A steering servo sits sunk in the soft foam deck of a model boat. Design the piece that its front lug screws to, since foam holds no thread.

Datum: centre of the case's front face, level with the lugs' underside; x forward, y to port.

- Lug screw at x 4, y 5: a 2.2 mm tapping screw that reaches 6.5 mm below the lug. The servo's stall torque loads it sideways with about 7 N; foam beside the case takes the steering force across the boat.
- The servo is lowered in last. Its lead leaves the case at y 0, 24 mm down, through a grommet 3 mm long and 4 mm wide, and must pass this piece on the way. The lead is 1.1 mm thick.
- Foam support below starts at x 2.5. A lead well removes it from x 0 to 8, everywhere to starboard of y 4.
- Room: 20 mm forward, 22 mm wide, 15 mm down.

Spray reaches it. One a year.

The screw needs wood, and the foam needs area. Plywood gives both: it is laser-cut, drilled and painted against spray.

At 9 mm thick it keeps 2.5 mm of wood below the screw's point. The pilot hole is 1.6 mm. The piece is 19.8 mm wide and 10.7 mm long, starting 0.2 mm from the case. That length carries it about 3 mm past the lead well, so the starboard side also rests on foam instead of hanging over the hole.

A notch in the edge facing the servo lets grommet and lead go down. It is 4.4 mm deep, which with the 0.2 mm gap clears the 3 mm grommet and the 1.1 mm lead behind it. It is open to starboard, where the well is, and stops at y 2.2. That leaves 2 mm of wood beside the pilot. The notch's inner corner has a 2.5 mm radius, and the two front corners are rounded.

The part in CadQuery (millimetres):

```python
"""Fore servo bearer. Its origin lies 0.2 mm ahead of the brief's datum and 9 mm below it, on the underside; z is up."""

import cadquery as cq

POCKET_R = 3.5
GLUE = 0.1  # bond line
SERVO_L = 40
SERVO_W = 20
LUG_PITCH = (48, 10)
FORE_BEARER_L = 10.7
BEARER_T = 9
BEARER_ROOT = SERVO_L / 2 + 0.2  # from the case's middle to a bearer's inner edge
BEARER_PILOT, SMALL_PILOT = (LUG_PITCH[0] / 2 - BEARER_ROOT, LUG_PITCH[1] / 2), 1.6
NOTCH_DEPTH, NOTCH_Y, NOTCH_R = 4.4, 2.2, 2.5  # in the forward bearer, open to the well: grommet and lead go down through it


def bearer_outline(length, notched):
    """Along x from the edge that faces the servo's case."""
    outline = (
        cq.Sketch()
        .push([(length / 2, 0)])
        .rect(length, SERVO_W - 2 * GLUE)
        .reset()
        .vertices(">X")
        .fillet(POCKET_R - GLUE)
        .reset()
    )
    if notched:
        outline = (
            outline.push([(0, NOTCH_Y - SERVO_W / 2)])
            .rect(2 * NOTCH_DEPTH, SERVO_W, mode="s")
            .reset()
            .vertices(cq.selectors.NearestToPointSelector((NOTCH_DEPTH, NOTCH_Y, 0)))
            .fillet(NOTCH_R)
            .reset()
        )
    return outline


bearer = (
    cq.Workplane("XY")
    .placeSketch(bearer_outline(FORE_BEARER_L, notched=True))
    .extrude(BEARER_T)
    .faces(">Z")
    .workplane(origin=(0, 0, 0))
    .moveTo(*BEARER_PILOT)
    .hole(SMALL_PILOT)
)

result = bearer
```
